- Closes an oil port of a diaphragm pump. Each of the two stages has one port for filling and one for bleeding, and the same plug serves both.
- Oil is let in under vacuum, at about 1 mbar, through a hose of 5 mm bore. The plug must be shut with the hose still on, and no air may enter past its thread while it is open by a turn.
- Datum: port's mouth, which faces down. Going in: bore Ø10.9 to 3.5 mm, M10 x 1 thread to 10.5, floor at 12. In the floor is a Ø2 oil hole with a 120° seat, Ø3.2 across.
- An O-ring 8.5 x 1.5 seals in the Ø10.9 bore.
- Room: a flat of the cylinder's flange passes 8.5 mm from the port's axis, down to 5 mm below the mouth. A spanner has to turn there.
- Mineral oil, up to 8.6 bar, 15 to 40 °C.
- 1200 a year.

A plain plug could only go in after the hose came off, and air would follow it. This is therefore a bleed screw, a valve with its own hose end.

A 120° cone at the tip closes the oil hole. At 8.6 bar the oil pushes on it with only π/4 x 3.2² x 0.86 = 7 N. One turn back lifts it 1 mm. Oil then passes the cone, enters a Ø1.5 cross hole and leaves by a Ø3 bore. The cross hole's two mouths have 3.5 mm² together, more than the port's 3.1, so they don't throttle the flow.

The O-ring sits outside the thread and is still in its bore after that turn, so the vacuum draws no air along the thread.

The hose grips a Ø6 barb. The hexagon is 8 mm across flats, larger than the barb, so a ring spanner slips over the end before the hose goes on.

Turned from 303, which cuts freely and meets only oil. Cone, thread and O-ring groove come from one chucking, so that they run true.

The part in OpenSCAD (millimetres):

```openscad
// Fill plug. A bleed screw. Its cone shuts the port while the hose is still on its barb, and its O-ring keeps air out of the thread for the first turn.

$fn = 96;

PORT_THREAD = [10, 1];
// fill and bleed plugs
BLEED_SINK = 1.5;
BLEED_SEAT_D = 3.2;
BLEED_CONE = 120;
BLEED_TIP_D = 1.6;
BLEED_NOSE_D = 6.5;
BLEED_BORE = 3;
BLEED_CROSS_D = 1.5;
BLEED_CROSS_Z = -10;
BLEED_AF = 8;
BLEED_HEX = [2, 8];
BLEED_H = 16;
HOSE_BORE = 5;
HOSE_BARB_D = 6;
HOSE_BARB_L = 4;
FIT = 0.06;  // play of a spigot in its register
POINT = 0.3;  // length of a 118 degree drill's point, in diameters
PORT_SEAL = [8.5, 1.5];
PORT_MOUTH_D = 10.9;
PORT_MOUTH = 2;
PORT_THREAD_L = 7.5;
PORT_DEPTH = 10.5;

eps = 0.01;

// A blind hole down from z = 0, with the drill's point.
module drilling(d, depth) {
    rotate_extrude()
        polygon([[0, eps], [d / 2, eps], [d / 2, -depth], [0, -depth - POINT * d]]);
}

// As turned; z = 0 is the port's mouth, and z points out of the port, which is down in the pump.
module fill_plug_blank() {
    r = PORT_THREAD[0] / 2;
    root = PORT_SEAL[0] / 2;
    land = PORT_MOUTH_D / 2 - FIT;
    nose = BLEED_NOSE_D / 2;
    tip = BLEED_TIP_D / 2;
    neck = HOSE_BORE / 2;
    floor_z = -BLEED_SINK - PORT_DEPTH;
    first = -BLEED_SINK - PORT_THREAD_L;
    last = -BLEED_SINK - PORT_MOUTH;
    point = floor_z + (tip - BLEED_SEAT_D / 2) / tan(BLEED_CONE / 2);
    cone = floor_z + (nose - BLEED_SEAT_D / 2) / tan(BLEED_CONE / 2);
    barb = BLEED_H - HOSE_BARB_L;

    difference() {
        rotate_extrude()
            polygon([
                [0, point], [tip, point], [nose, cone], [nose, first],
                [root, first], [r, first + r - root], [r, last], [root, last],
                [root, -BLEED_SINK], [land, -BLEED_SINK],
                [land, BLEED_HEX[1] - 0.8], [BLEED_AF / 2 - 0.2, BLEED_HEX[1]],
                [neck, BLEED_HEX[1]], [neck, barb],
                [HOSE_BARB_D / 2, barb], [HOSE_BARB_D / 2, barb + 0.5],
                [neck - 0.2, BLEED_H], [0, BLEED_H]
            ]);
        translate([0, 0, BLEED_H])
            drilling(BLEED_BORE, BLEED_H - BLEED_CROSS_Z);
    }
}

difference() {
    fill_plug_blank();
    translate([0, 0, BLEED_HEX[0]])
        linear_extrude(BLEED_H)
            difference() {
                circle(PORT_MOUTH_D);
                circle(BLEED_AF / 2 / cos(30), $fn = 6);
            }
    translate([0, 0, BLEED_CROSS_Z])
        rotate([0, 90, 0])
            cylinder(d = BLEED_CROSS_D, h = 2 * PORT_MOUTH_D, center = true);
}
```
